This plate fixes a small swivel caster under a flat trolley frame, by four M5 screws on either a 36 mm or a 38 mm square. A central pin, 10 mm in diameter with a head 16 mm across and 2 mm high, clamps it to the upper of two bearing cups below, which is 41 mm across, and the head must stay under the mounting face. The cup has a flat floor and round it a bead 26 mm in diameter, whose crest stands 2.3 mm above the floor, with an outside radius of 3.3 mm and a 45° inner flank; floor and bead should both bear on the plate. The wheel's 600 N acts 28 mm off the pin. Floors are mopped wet, and 300,000 plates are needed a year.

The pin's head and the cup's bead ask for the same thing: a sunken centre. I dish the plate 2.3 mm, so the 2 mm head lies 0.3 mm below the mounting face, and floor and bead touch the plate together. The dish has a 45° slope and a flat floor just over 16 mm wide. Its rim is rounded to sit on the bead.

The plate is 50 mm square in 1.5 mm S355, zinc plated. Four slots, 6 mm wide, lie on the diagonals and run from the 36 mm to the 38 mm square, so one plate fits both frames. At least 2.6 mm of metal stays between slot and edge, more than the 1.5 thicknesses that piercing wants.

It is blanked and dished first, then trimmed and pierced, so that forming doesn't move the slots. Two edges stand back 0.4 mm between the corners, where the trimming punches meet.

The model, in FreeCAD:

```python
"""Top plate."""

import FreeCAD as App
import Part
from FreeCAD import Vector
from math import cos, hypot, radians, sin, tan

PLATE, PLATE_R, PLATE_T = 50, 4, 1.5
EDGE_STEP = 0.4  # two edges stand back from the corners, where the trimming punches meet
SLOT_W, SLOT_PITCHES = 6, (36, 38)  # for M5 screws on either square; their heads pass the upper cup
DISH_DEPTH, DISH_SLOPE, DISH_R = 2.3, 45, 1.5  # the kingpin's head stays below the mounting face
KINGPIN_D = 10
RIVET_PLAY = 0.15
CROWN_D = 37.5
FORK_T = 1.8
CUP_T = 1.2
TRACK_R = 2.1
TRACK_LIP = 18
TRACK_SPAN = 2 * TRACK_R + FORK_T
LOWER_R = CROWN_D / 2 - FORK_T - TRACK_R
UPPER_R = LOWER_R - TRACK_SPAN * sin(radians(TRACK_LIP))


def polar(centre, length, angle):
    return centre + Vector(length * cos(radians(angle)), 0, length * sin(radians(angle)))


def plate_form(reach):
    """The dished sheet, out to a radius, before it is trimmed and pierced. The dish nests in the upper cup's bead."""
    rim_r = TRACK_R + CUP_T + PLATE_T
    rim = Vector(UPPER_R, 0, -rim_r)  # centres of the two bends
    bend = tan(radians(DISH_SLOPE / 2))
    dish_x = UPPER_R - (rim_r + DISH_R) * bend - DISH_DEPTH / tan(radians(DISH_SLOPE))
    dish = Vector(dish_x, 0, DISH_R - DISH_DEPTH)
    half = DISH_SLOPE / 2
    under_rim_r, under_dish_r = rim_r - PLATE_T, DISH_R + PLATE_T

    def arc(centre, radius, start, sweep):
        return Part.Arc(
            polar(centre, radius, start),
            polar(centre, radius, start + sweep / 2),
            polar(centre, radius, start + sweep),
        ).toShape()

    profile = Part.Wire([
        Part.makeLine(Vector(0, 0, -DISH_DEPTH), polar(dish, DISH_R, 270)),
        arc(dish, DISH_R, 270, 2 * half),
        Part.makeLine(polar(dish, DISH_R, 270 + DISH_SLOPE), polar(rim, rim_r, 90 + DISH_SLOPE)),
        arc(rim, rim_r, 90 + DISH_SLOPE, -2 * half),
        Part.makeLine(polar(rim, rim_r, 90), Vector(reach, 0, 0)),
        Part.makeLine(Vector(reach, 0, 0), Vector(reach, 0, -PLATE_T)),
        Part.makeLine(Vector(reach, 0, -PLATE_T), polar(rim, under_rim_r, 90)),
        arc(rim, under_rim_r, 90, 2 * half),
        Part.makeLine(polar(rim, under_rim_r, 90 + DISH_SLOPE), polar(dish, under_dish_r, 270 + DISH_SLOPE)),
        arc(dish, under_dish_r, 270 + DISH_SLOPE, -2 * half),
        Part.makeLine(polar(dish, under_dish_r, 270), Vector(0, 0, -DISH_DEPTH - PLATE_T)),
        Part.makeLine(Vector(0, 0, -DISH_DEPTH - PLATE_T), Vector(0, 0, -DISH_DEPTH)),
    ])
    return Part.Face(profile).revolve(Vector(0, 0, 0), Vector(0, 0, 1), 360)


height = DISH_DEPTH + PLATE_T
down = Vector(0, 0, -height)

blank = Part.makeBox(PLATE, PLATE, height, Vector(-PLATE / 2, -PLATE / 2, -height))
corners = [e for e in blank.Edges if abs(e.tangentAt(e.FirstParameter).z) > 0.9]
blank = blank.makeFillet(PLATE_R, corners)

steps = [
    Part.makeBox(
        PLATE - 2 * PLATE_R, 2 * EDGE_STEP, height, Vector(PLATE_R - PLATE / 2, y - EDGE_STEP, -height)
    )
    for y in (-PLATE / 2, PLATE / 2)
]

near, far = (hypot(pitch, pitch) / 2 for pitch in SLOT_PITCHES)
slot_r = SLOT_W / 2
outline = Part.Wire([
    Part.makeLine(Vector(near, -slot_r, 0), Vector(far, -slot_r, 0)),
    Part.Arc(Vector(far, -slot_r, 0), Vector(far + slot_r, 0, 0), Vector(far, slot_r, 0)).toShape(),
    Part.makeLine(Vector(far, slot_r, 0), Vector(near, slot_r, 0)),
    Part.Arc(Vector(near, slot_r, 0), Vector(near - slot_r, 0, 0), Vector(near, -slot_r, 0)).toShape(),
])
slot = Part.Face(outline).extrude(down)
slots = [slot.rotated(Vector(0, 0, 0), Vector(0, 0, 1), angle) for angle in (45, 135, 225, 315)]

kingpin_hole = Part.makeCylinder((KINGPIN_D + RIVET_PLAY) / 2, height, down)

for tool in steps + slots + [kingpin_hole]:
    blank = blank.cut(tool)

plate = plate_form(PLATE).common(blank).removeSplitter()

result = plate
Part.show(result)
```
